Owners open this cover under a robot vacuum cleaner, without tools, to take out the brush roller. Datum: the roller's axis, 19.5 mm above the floor, and the robot's centreline; x is positive to the left.

The opening runs from x −79 to 85.5 and from 28.3 ahead of the axis to 35.2 behind, in an underside 10 mm above the floor. Its rear wall has slots at x ±71 to ±76.5, 12.9 to 16.2 high. Two ledges in front, at x ±62, have their edge 34.3 ahead and their top 16.8 high. Each is the roof, 15 above the floor, of a finger recess 18.2 wide that runs from the opening to 41.8 ahead; between the ledge's edge and the opening the recess is open above. The roller is 41 mm in diameter and 140 long with its ends. Its bearing block, 14 mm square at x 71.9 to 78, must be held up and kept from sliding out.

Dirt has to reach an inlet sill 26 mm high at the rear wall. A strip clamp needs four 2.2 mm screws 27.5 behind the axis, at x ±21.3 and ±63.9. A chassis bulge of 16 mm radius about the axis ends at the right edge. On sills it may carry 30 N. 300,000 a year.

ABS gives springy latches and a smooth ramp in a single injection moulding, so the guard needs no separate springs or screws of its own.

The plate is 2 mm thick, with a mouth of 142 × 41.3 mm under the roller. Behind the mouth a ramp climbs to 25.8 mm, just below the inlet's sill, so dirt meets a step of only 0.2 mm. Bosses under the ramp take the clamp's screws.

Two tongues hook into the rear slots. In front, each latch is a U-shaped spring 17 mm wide that rises to 29 mm. Folding it gives a long flexing length in little floor area. Its hook bites 0.8 mm over the ledge, and the free leg comes back down to the underside, where a fingertip pulls it. How the latches last over years of opening has to be tested.

A saddle ends 0.05 mm under the bearing block, and a stop stands beside it. The right-hand bulge carries on the chassis' line. Both bulges hang 3.5 mm above the floor and will slide on high sills.

The model, in build123d:

```python
"""Brush guard. z = 0 is the floor and x = 0 the robot's centreline; y grows to the rear, and the roller's axis is at y = 29."""

from functools import cache
from build123d import *

DRAFT = 0.6
SHUT_OFF = 3  # lean of the edges along which a mould's halves shut on each other
SMALL = dict(d=2.2, head=4.2, high=1.8, pilot=1.75, clear=2.5, boss=4.8)
CLEARANCE = 10
FLOOR_T = 2.8
FLOOR_TOP = CLEARANCE + FLOOR_T
INLET_Z = (26, 40)
ROLLER_D = 39
ROLLER = (29, ROLLER_D / 2)
BULGE_R = 16
BULGE_T = 1.7
CAP_W, CAP_X = 14, (71.9, 78)
GUARD = (-78.7, 85.2, 1, 63.9, 2.5)
MOUTH_X, MOUTH_Y = 71, (7.5, 48.8)
LATCH_X = 62
LATCH_W = 17
KEEPER_Y, KEEPER_Z, LATCH_BITE, LATCH_TOP = -5.3, (15, 16.8), 0.8, 29  # the roof of the finger's recess is the keeper
GUARD_TONGUE = (71.5, 76)
CLAMP_SCREWS = [(x * 42.6, 56.5) for x in (-1.5, -0.5, 0.5, 1.5)]


def outline(*corners):
    """A polygon; a corner's third number is its radius."""
    area = sum(a[0] * b[1] - b[0] * a[1] for a, b in zip(corners, corners[1:] + corners[:1]))
    with BuildSketch() as sketch:
        Polygon(*[corner[:2] for corner in corners[::1 if area > 0 else -1]], align=None)
        for corner in corners:
            if len(corner) > 2 and corner[2]:
                fillet(sketch.vertices().sort_by_distance((*corner[:2], 0))[0], corner[2])
    return sketch.sketch


def plate(x0, x1, y0, y1, radius=0, grow=0):
    x0, x1, y0, y1 = min(x0, x1), max(x0, x1), min(y0, y1), max(y0, y1)
    with BuildSketch() as sketch:
        with Locations(((x0 + x1) / 2, (y0 + y1) / 2)):
            if radius:
                RectangleRounded(x1 - x0 + 2 * grow, y1 - y0 + 2 * grow, radius + grow)
            else:
                Rectangle(x1 - x0 + 2 * grow, y1 - y0 + 2 * grow)
    return sketch.sketch


def discs(diameter, *places, bore=0):
    with BuildSketch() as sketch:
        with Locations(*(places or [(0, 0)])):
            Circle(diameter / 2)
            if bore:
                Circle(bore / 2, mode=Mode.SUBTRACT)
    return sketch.sketch


def prism(sketches, start, end, taper=DRAFT, plane=Plane.XY):
    """Sketches extruded from the level start, where they have their size, to end, narrowing on the way."""
    solids = []
    for face in (f for sketch in (sketches if isinstance(sketches, list) else [sketches]) for f in sketch.faces()):
        solid = Solid.extrude(face.moved(Pos(0, 0, start)), (0, 0, end - start))
        if taper:
            walls = [f for f in solid.faces() if abs(f.normal_at().Z) < 0.5]
            solid = solid.draft(walls, Plane((0, 0, start), z_dir=(0, 0, end - start)), taper)
        solids.append(solid.moved(plane.location))
    return Part(solids)


def pad(sketches, start, end, taper=DRAFT, plane=Plane.XY):
    add(prism(sketches, start, end, taper, plane).solids())


def pocket(sketches, start, end, taper=DRAFT, plane=Plane.XY):
    add(prism(sketches, start, end, taper, plane).solids(), mode=Mode.SUBTRACT)


def pilots(screw, places, mouth, bottom, plane=Plane.XY):
    pocket(discs(screw["pilot"], *places), mouth, bottom, plane=plane)


def mirrored(shapes):
    """A sketch or solid on the left, and its image on the right."""
    return [shapes, shapes.mirror(Plane.YZ)]


def guard_bowl():
    """It runs out past the guard's right end."""
    x0, x1 = GUARD[:2]
    end = prism(plate(x0 - 0.6, x1 + 5, 0, 60), CLEARANCE + 4, 0, SHUT_OFF)
    return prism(discs(2 * (BULGE_R - BULGE_T), ROLLER), x0 - 1, x1, 0, Plane.YZ) & prism(plate(x0 - 2, x1 - 4.7, 0, 60), CLEARANCE + 3, 0) & end


def under_ramp():
    foot, end = MOUTH_Y[1] + 3.2, GUARD[3] + 1
    section = outline((foot, CLEARANCE), (end + 0.9, CLEARANCE), (end, INLET_Z[0] - 2.1), (foot, CLEARANCE + 2))
    return prism(section, -MOUTH_X, MOUTH_X, 0, Plane.YZ) & prism(plate(-MOUTH_X + 1.8, MOUTH_X - 1.8, foot - 1, 70), CLEARANCE, 30, SHUT_OFF)


def at_latches(section):
    return mirrored(prism(section, 0, GUARD[1], 0, Plane.YZ) & prism(plate(LATCH_X - LATCH_W / 2, LATCH_X + LATCH_W / 2, -20, 10), CLEARANCE, LATCH_TOP + 1, SHUT_OFF))


@cache
def make_brush_guard():
    low, top, side = CLEARANCE, CLEARANCE + 2, Plane.YZ
    x0, x1, y0, y1, _ = GUARD
    foot, crest = MOUTH_Y[1], INLET_Z[0] - 0.2
    with BuildPart() as part:
        pad(plate(*GUARD), low, top, 0)
        # Bulges under the ends of the roller
        add(prism(discs(2 * BULGE_R, ROLLER), x0, x1, 0, side) & prism(plate(x0, x1 - 3, 0, 60), top, 0))
        add(guard_bowl(), mode=Mode.SUBTRACT)
        pocket(plate(-MOUTH_X, MOUTH_X, MOUTH_Y[0], foot), 0, top + 1, -DRAFT)
        # Ramp up to the bin's inlet
        add(prism(outline((foot + 0.2, low), (y1, low), (y1, crest), (foot + 0.2, top)), -MOUTH_X, MOUTH_X, 0, side) & prism(plate(-MOUTH_X, MOUTH_X, 0, y1), low, 30))
        add(under_ramp(), mode=Mode.SUBTRACT)
        add(prism(discs(SMALL["boss"] + 0.3, *CLAMP_SCREWS), crest, low) & prism(outline((foot, low), (y1, low), (y1, crest - 1), (foot, top - 1)), -MOUTH_X, MOUTH_X, 0, side))
        pilots(SMALL, CLAMP_SCREWS, low, low + 6.3)
        # Saddle and stop of the bearing cap, tongues at the rear
        bowl = prism(discs(2 * BULGE_R - 1.5, ROLLER), 0, x1, 0, side)
        add(prism(plate(CAP_X[0] + 2, CAP_X[0] + 3.6, ROLLER[0] - 5, ROLLER[0] + 5), 3, ROLLER[1] - CAP_W / 2 - 0.05) & bowl)
        add(prism(plate(CAP_X[1] + 0.05, x1 - 4, ROLLER[0] - 3, ROLLER[0] + 3), 3, ROLLER[1] - 3.5) & bowl)
        z = FLOOR_TOP + 0.2
        tongue = outline((y1 - 2.5, top - 0.5), (y1, top - 0.5), (y1, z), (y1 + 2.4, z), (y1 + 2.4, z + 1), (y1 + 1.8, z + 1.6), (y1 - 2.5, z + 1.6))
        add(mirrored(prism(tongue, *GUARD_TONGUE, 0, side)))
        # Latches: a U-shaped spring that ends in a plain leg for the finger. Its short hook is sloped like the arc on which it draws back
        leg, tip, keep = KEEPER_Y + 0.6, KEEPER_Y - LATCH_BITE, KEEPER_Z[1]
        latch = outline((y0, low + 1), (y0 + 1.8, low + 1), (y0 + 1.2, LATCH_TOP, 2), (leg + 2.1, LATCH_TOP, 2), (leg + 0.7, keep + 4.2), (tip, keep + 0.7), (tip, keep + 0.45), (leg, keep - 0.05),
                        (leg + 0.1, low + 0.2), (leg + 1.5, low + 0.2), (leg + 1.6, keep), (leg + 3.3, LATCH_TOP - 1.4, 0.9), (y0 - 0.2, LATCH_TOP - 1.4, 0.9))
        add(at_latches(latch))
    return part.part


result = make_brush_guard()
```
